The back of a stage light: sockets, controls and cord on one part. Datum: panel centre, outer face; x is to the right seen from inside, y up.

- Housing: opening of 126 mm, M3 screws at (±40, ±40); M6 safety eye at (-50, -19).
- Two XLR sockets: 24 mm holes, M3 screws at ±(9.5, 12) from each centre, flange 26 mm wide. Their noses stand 1.5 mm out.
- Plugs are 50 mm long and 19 mm thick. The light tilts about an axis 98 mm ahead of the panel, past a crossbar 25 mm wide at radius 150.5. Plugs must miss it, also when it lies straight behind the panel.
- Control board: display 41 × 13.6 mm at (0, -5), four buttons 11 mm apart at y = -27, microphone at (27, -14); M3 standoffs at (±30, 3) and (±30, -31), clinched into 4.2 mm holes.
- Mains terminal block: two more such standoffs, at (44, -3) and (52, -3).
- M12 elbow gland, hexagon 15 mm, arm 28 mm; 60 N tug.
- M12 fuse holder with flats 11 mm apart.
- Air inlets, finger-safe; earth points.
- 10,000 a year.

The plugs decide the shape. On a flat panel their outer corners would swing at 155 mm and hit the crossbar at 150.5. So the sockets sit in a tray embossed 6 mm deep, which brings the corners to 148.8 mm. They are centred at y = 30, and the plugs then pass 8 mm beside the bar when it lies straight behind.

The panel is 1.5 mm DC01, 125 mm across, stamped and powder coated with the earth points masked. The tray's walls slope at 45 degrees so the steel can draw. Holes in and round the tray are pierced after embossing, so they keep their shape.

A 60 N tug on the gland's 28 mm arm gives 1.7 N m. Two tabs lanced from the sheet stand 0.15 mm off its hexagon and stop it turning. The fuse holder's hole has matching flats.

Air enters by three slots 4 mm wide. Two M4 earth studs keep the cord's earth on a stud of its own.

CAD program (CadQuery, mm):

```python
"""Rear panel."""

import cadquery as cq

M3_CLEAR = 3.4
CLINCH_D = 4.2
EYE_AT = (50, 19)
PANEL_R = 62.5
PANEL_T = 1.5
PANEL_SCREW = 40
CONTROL_Y = -14
CONTROL_HOLES = (60, 34)
DISPLAY, DISPLAY_Y, BUTTON_Y, BUTTON_PITCH, MIC = (41, 13.6), CONTROL_Y + 9, CONTROL_Y - 13, 11, (27, CONTROL_Y)
XLR_X, XLR_Y, XLR_D, XLR_HOLES = 14, 30, 24, [(9.5, 12), (-9.5, -12)]  # D-size XLR cut-out: seen from outside, its screws lie top left and bottom right
TRAY, TRAY_R, TRAY_H = (58, 33), 4, 6  # the sockets are sunk, and lie high so that their plugs miss the crossbar when the lamp hangs
GLAND_AT, FUSE_AT, EARTH_AT = (0, -49), (26, -46), [(-23, -47), (50, -27)]  # the cord's earth has the first stud to itself
M12_CLEAR, FUSE_FLATS, KEEPER, KEEPER_X = 12.3, 11, (8, 5), 8.4  # flats keep the fuse holder from turning, and two lanced tabs the gland's hexagon
BLOCK_AT = (48, -3)
BLOCK_PITCH = 8
SLOT_W, SLOT_Y, SLOTS = 4, 10, [(-40, 34), (-47, 34), (-54, 26)]  # x and length of the air inlets
SIDES = (1, -1)


def corners(x, y):
    return [(i * x, j * y) for i in SIDES for j in SIDES]


def grid(size):
    return corners(size[0] / 2, size[1] / 2)


BUTTONS = [((k - 1.5) * BUTTON_PITCH, BUTTON_Y) for k in range(4)]
SPACERS = [(x, y + CONTROL_Y) for x, y in grid(CONTROL_HOLES)]
BLOCK_SCREWS = [(BLOCK_AT[0] + s * BLOCK_PITCH / 2, BLOCK_AT[1]) for s in SIDES]
XLR_AT, SAFETY_AT = [(-XLR_X, XLR_Y), (XLR_X, XLR_Y)], (-EYE_AT[0], -EYE_AT[1])
XLR_SCREWS = [(x + u, y + v) for x, y in XLR_AT for u, v in XLR_HOLES]
TRAY_HOLES = [(XLR_AT, XLR_D), (XLR_SCREWS, M3_CLEAR)]
PANEL_HOLES = [(corners(PANEL_SCREW, PANEL_SCREW), M3_CLEAR), (SPACERS + BLOCK_SCREWS, CLINCH_D), (BUTTONS, 4.5), ([MIC], 2), ([GLAND_AT], M12_CLEAR), (EARTH_AT, 4), ([SAFETY_AT], 6.6)]
CUT_H = TRAY_H + PANEL_T


def rounded(width, height, radius):
    return cq.Sketch().rect(width, height).vertices().fillet(radius)


def fuse_cutout():
    return cq.Sketch().circle(M12_CLEAR / 2).rect(M12_CLEAR + 1, FUSE_FLATS + 0.3, mode="i")


def tray(z):
    foot = rounded(TRAY[0] + 2 * TRAY_H, TRAY[1] + 2 * TRAY_H, TRAY_R + TRAY_H)
    top = rounded(*TRAY, TRAY_R).moved(cq.Location(cq.Vector(0, 0, TRAY_H)))
    return cq.Workplane("XY", origin=(0, XLR_Y, z)).placeSketch(foot, top).loft()


# embossed tray for the sockets
part = cq.Workplane("XY").circle(PANEL_R).extrude(PANEL_T).union(tray(PANEL_T)).cut(tray(0))

part = part.cut(cq.Workplane("XY", origin=(*FUSE_AT, 0)).placeSketch(fuse_cutout()).extrude(CUT_H))
part = part.cut(cq.Workplane("XY", origin=(0, DISPLAY_Y, 0)).placeSketch(rounded(*DISPLAY, 1)).extrude(CUT_H))
for places, d in PANEL_HOLES + TRAY_HOLES:
    part = part.cut(cq.Workplane("XY").pushPoints(places).circle(d / 2).extrude(CUT_H))
for x, length in SLOTS:
    part = part.cut(cq.Workplane("XY").center(x, SLOT_Y).slot2D(length, SLOT_W, 90).extrude(CUT_H))

# the gland's keepers
keeper_origin = (*GLAND_AT, PANEL_T / 2)
keepers = [(s * KEEPER_X, 0) for s in SIDES]
windows = [(s * (KEEPER_X + KEEPER[1] / 2), 0) for s in SIDES]
part = (
    part.cut(cq.Workplane("XY", origin=keeper_origin).pushPoints(windows).box(KEEPER[1], KEEPER[0], PANEL_T))
    .union(cq.Workplane("XZ", origin=keeper_origin).pushPoints(keepers).circle(PANEL_T / 2).extrude(KEEPER[0] / 2, both=True))
    .union(cq.Workplane("XY", origin=keeper_origin).pushPoints(keepers).rect(PANEL_T, KEEPER[0]).extrude(-KEEPER[1]))
)

result = part
```
